Sunglasses of up to 34 g rest on the nose through this one soft part, which must suit noses 15 to 20 mm wide, hold on sweaty skin, let air through and be replaceable. It mounts on the back of the front's nose arch, a hollow face of 73.7 mm radius, where four rigid posts, 1.6 mm thick and 4.5 mm long, point back toward the face; from the middle and the table, they stand 9.3 mm out at 25 mm up and 12.2 mm out at 17 mm up. An M1.2 x 4 screw with a 2.6 x 0.6 mm head enters the arch in the middle, 33.1 mm up, and needs 2.5 mm of its length there; 100,000 pads are made a year.

Soft contact and a stretch fit both call for an elastomer, so the pad is injection moulded in black TPE. It is an inverted U whose wings splay with the nose: the gap over the ribs grows from about 14 mm at the top rib to 21 mm at the lowest. Six ribs a side, 1.5 mm in diameter, stand about 0.4 mm proud to resist slipping.

Two stalks on each side reach forward to the arch, with a 3.6 mm high gap between them for air. Their 1.4 mm sleeves stretch over the 1.6 mm posts, which take the side loads. The sleeves lie along the mould's draw and are open at the rear, so no air is trapped.

The crown has an eyelet with a 1.5 mm floor, which leaves the screw its 2.5 mm in the arch. The head lies 0.9 mm below the eyelet's rear face, clear of the skin.

CAD program (CadQuery, mm):

```python
"""Nose pad."""

from math import sqrt, tan
import cadquery as cq

RADIUS = 79
BACK = -5.3  # back of the nose arch, measured outward from RADIUS
DRAFT = 1
THROUGH = 50  # ample length for what runs right through the pad
PAD_ARCH = [(4.8, 33, 5), (12.7, 11, 0), (15.7, 12.1, 0), (7.3, 35.5, 7)]
PAD_FRONT, PAD_WIDEST, PAD_HALF = 4, 9.4, 7  # y of its front and of its thickest line; half its depth
PAD_SIDE = [(PAD_FRONT, 37, 0), (7.4, 37, 0), (9, 33.5, 5), (11, 27.6, 0.5), (13, 27.2, 1.5), (15.1, 15, 1.5), (7, 13.2, 1),
            (PAD_FRONT, 15, 0), (PAD_FRONT, 19.1, 0), (9, 19.1, 1.2), (9, 22.7, 1.2), (PAD_FRONT, 22.7, 0), (PAD_FRONT, 27.6, 0),
            (8.4, 27.2, 0.5), (6.6, 33, 1), (PAD_FRONT, 33, 0)]
RIB_COUNT, RIB_D = 6, 1.5
RIB_TOP, RIB_STEP = cq.Vector(7.9, 13.2, 25.4), cq.Vector(0.64, 0.29, -1.8)  # rear end of the first rib, and on to the next
POSTS = [(9.3, 25), (12.2, 17)]  # x, z: moulded on the back of the nose arch, they carry the wings
SLEEVE_D = 1.4
PAD_SCREW_Z = 33.1
EYELET_D, EYELET_DEPTH, EYELET_HOLE = 4.4, 3, 1.3
EYELET_SINK, EYELET_FLOOR = 2.8, 1.5  # the head is sunk in the crown, clear of the nose


def wrap(x, z, out):
    """The point of the curved front that is seen at x, z."""
    return cq.Vector(x, RADIUS - sqrt((RADIUS + out) ** 2 - x * x), z)


def drum(out):
    """All that lies behind that face of the curved front."""
    return cq.Workplane("XY", origin=(0, RADIUS, -20)).circle(RADIUS + out).extrude(110)


def both(half):
    """A symmetric outline from its left half."""
    return half + [(-x, *rest) for x, *rest in reversed(half)]


def rounded(corners):
    """A flat sketch from its corners; the last number of each is its radius."""
    points, bends, edges = [cq.Vector(*c[:-1]) for c in corners], [], []
    for a, b, c, (*_, radius) in zip(points[-1:] + points, points, points[1:] + points[:1], corners):
        back, on = (a - b).normalized(), (c - b).normalized()
        reach = min(radius / tan(back.getAngle(on) / 2), 0.45 * (a - b).Length, 0.45 * (c - b).Length)
        bends.append((b + back * reach, back * -1, b + on * reach))
    for bend, following in zip(bends, bends[1:] + bends[:1]):
        if bend[0] != bend[2]:
            edges.append(cq.Edge.makeTangentArc(*bend))
        edges.append(cq.Edge.makeLine(bend[2], following[0]))
    return cq.Sketch().face(cq.Wire.assembleEdges(edges))


def post_planes():
    """Where the pad's posts stand on the back of the nose arch."""
    return [cq.Plane(wrap(x, z, BACK), (1, 0, 0), (0, 1, 0)) for x, z in both(POSTS)]


def pad_screw_plane():
    """Where the pad's screw enters the back of the nose arch."""
    return cq.Plane(wrap(0, PAD_SCREW_Z, BACK), (1, 0, 0), (0, 1, 0))


def make_nose_pad():
    ribs = [RIB_TOP + RIB_STEP * i for i in range(RIB_COUNT)]
    widest = (0, PAD_WIDEST, 0)
    pad = (
        cq.Workplane("XZ", origin=widest)
        .placeSketch(rounded(both(PAD_ARCH)))
        .extrude(PAD_HALF, taper=DRAFT)
        .mirror("XZ", widest, union=True)
    )
    pad = pad.union(
        cq.Workplane("XZ", origin=widest)
        .pushPoints([(side * rib.x, rib.z) for rib in ribs for side in (1, -1)])
        .cylinder(2 * PAD_HALF, RIB_D / 2)
    )

    side_plane = cq.Workplane("YZ", origin=(-THROUGH / 2, 0, 0))
    profile = side_plane.placeSketch(rounded(PAD_SIDE)).extrude(THROUGH)
    profile = profile.union(  # the ribs run on round the wing's rear edge
        cq.Workplane("YZ", origin=(-THROUGH / 2, 0, 0))
        .pushPoints([(rib.y, rib.z) for rib in ribs])
        .circle(RIB_D / 2)
        .extrude(THROUGH)
    )
    pad = pad.intersect(profile)

    # eyelet in the crown
    screw = cq.Workplane(pad_screw_plane())
    pad = (
        pad.union(screw.cylinder(2 * EYELET_DEPTH, EYELET_D / 2))
        .cut(screw.cylinder(2 * EYELET_DEPTH, EYELET_HOLE / 2, combine=False))
        .cut(
            screw.workplane(offset=EYELET_FLOOR)
            .circle(EYELET_SINK / 2)
            .extrude(2 * EYELET_DEPTH, combine=False)
        )
    )
    pad = pad.intersect(drum(BACK))

    for plane in post_planes():  # open at the rear, so that no air is trapped
        pad = pad.cut(cq.Workplane(plane).cylinder(THROUGH / 2, SLEEVE_D / 2))
    return pad


result = make_nose_pad()
```
